We need a nut that locks an adjustable stop bolt on the end plate of a small air slide.

- Bolt thread: M8 x 1. It stands at least 9 mm out of the plate's flat outer face.
- The bolt's axis is 6 mm below the plate's top. A wide load may pass just above, so the nut must not rise past the top at any angle it ends up in.
- The bolt takes blows of 540 N along its axis, outward, and must not work loose.
- The customer sets it with an ordinary open spanner.
- Dry indoor air, -10 to 60 °C.
- 6,000 a year.

Room above the bolt decides the size. A standard thin M8 nut is 13 mm across flats, and its corners reach 7.5 mm from the axis, past the 6 mm allowed. At 10 mm across flats the corners reach 5.8 mm, so the nut can stop at any angle.

That leaves 1 mm of wall outside the thread at the flats, so it is tightened gently, with 1.7 N m. This still pulls about 1,700 / (0.2 × 8) = 1,060 N, nearly twice the blow, so the nut stays seated. It is 4.5 mm thick, which gives 4.5 turns of thread and leaves bolt showing.

No standard M8 nut is this slim. At 6,000 a year it is cold headed and pierced from C10C, then tapped and nickel-plated, which wastes less steel and time than turning from hexagon bar. The corners are chamfered on both faces, so either can go against the plate.

CAD program (FreeCAD, mm):

```python
"""Lock nut."""

import math

import FreeCAD as App
import Part
from FreeCAD import Vector

M8_FINE = (8, 1, 7)
NUT_AF = 10
NUT_T = 4.5


def hexagon(af, z0, z1):
    """A hexagon with chamfered corners."""
    corner = af / 2 / math.cos(math.radians(30))
    points = [
        Vector(
            corner * math.cos(math.radians(60 * i)),
            corner * math.sin(math.radians(60 * i)),
            z0,
        )
        for i in range(6)
    ]
    flats = Part.Face(Part.makePolygon(points + [points[0]]))
    height = z1 - z0
    prism = flats.extrude(Vector(0, 0, height))

    # 30 degree cones that chamfer the corners at both ends
    r = 0.48 * af
    wide = r + height / math.tan(math.radians(30))
    lower = Part.makeCone(r, wide, height, Vector(0, 0, z0))
    upper = Part.makeCone(wide, r, height, Vector(0, 0, z0))
    return prism.common(lower).common(upper)


nut = hexagon(NUT_AF, 0, NUT_T)
nut = nut.cut(Part.makeCylinder(M8_FINE[0] / 2, NUT_T + 2, Vector(0, 0, -1)))

result = nut
Part.show(result)
```
